Design the body of a hydraulic oil tank that also carries the pump set. Two end plates and a lid, made separately, will close it.

- Volume: about 75 litres up to the lid. It is filled to the middle of the level glass with mineral oil, which reaches up to 65 °C.
- The lid is 480 × 700 mm. With pump, valves and filter it weighs about 135 kg and rests on the tank's upper edges.
- The end plates are 480 × 230 mm and 3 mm thick, and finish flush with the lid's ends.
- Below, the tank stands on two cross strips, one at each end.
- One long side carries two 32 mm threaded bosses, bored 16 mm. Measured from the outer face of one end plate and from the tank's underside, the drain is at 80 and 24 mm, the level glass at 640 and 180 mm.
- It must stay oil-tight for years.
- 60 a year.

Every seam is a possible leak, so bottom and both long sides are one sheet with two folds. It is 3 mm S235, laser-cut with its holes, folded to a 4 mm inside radius and welded to ends and lid.

The outside is 480 × 230 mm to match lid and end plates. The length is 694 mm, which leaves room for the two end plates under the 700 mm lid. Inside that gives 474 × 694 × 227 mm, or 75 litres. The middle of the level glass is 177 mm above the bottom sheet, so the filling is 474 × 694 × 177 mm, or 58 litres of oil. The other 16 litres are air, which leaves the warm oil room to expand.

The bottom spans 474 mm between the sides. Full of oil it carries about 2 kPa: 0.5 × 0.00196 × (474/3.04)² = 24 MPa, so it needs no ribs. The upright sides carry the lid's weight along their full length.

The drain and glass holes are 14 mm, smaller than the bosses' bore, so the bosses are welded round sound sheet. The drain sits 24 mm up, so a little oil stays in the tank when it is drained.

The part in CadQuery (millimetres):

```python
"""Tank tub, drawn where it stands in the machine: the end plate that the bosses are measured from has its outer face at y = 540,
the tank's underside is at z = 97.7, and the side with the bosses is at x = 340."""

import cadquery as cq

T3 = 3.04
T6 = 6.35
BED_LOW = 85
FLOOR_Z = BED_LOW + T6
TANK_X = (-140, 340)
TANK_Y = (540, 1240)
TANK_HEIGHT = 230
TANK_Z = FLOOR_Z + T6
DRAIN_AT = (620, TANK_Z + 24)
GLASS_AT = (1180, TANK_Z + 180)
BEND_RADIUS = 4

width = TANK_X[1] - TANK_X[0]
length = TANK_Y[1] - TANK_Y[0] - 2 * T3

inside = (
    cq.Workplane("XY", origin=(TANK_X[0] + T3, TANK_Y[0] + T3, TANK_Z + T3))
    .box(width - 2 * T3, length, TANK_HEIGHT - T3, centered=False)
    .edges("|Y and <Z")
    .fillet(BEND_RADIUS)
)

tub = (
    cq.Workplane("XY", origin=(TANK_X[0], TANK_Y[0] + T3, TANK_Z))
    .box(width, length, TANK_HEIGHT, centered=False)
    .edges("|Y and <Z")
    .fillet(BEND_RADIUS + T3)
    .cut(inside)
)

bores = (
    cq.Workplane("YZ", origin=(TANK_X[1] - T3, 0, 0))
    .pushPoints([DRAIN_AT, GLASS_AT])
    .circle(14 / 2)
    .extrude(T3)
)

result = tub.cut(bores)
```
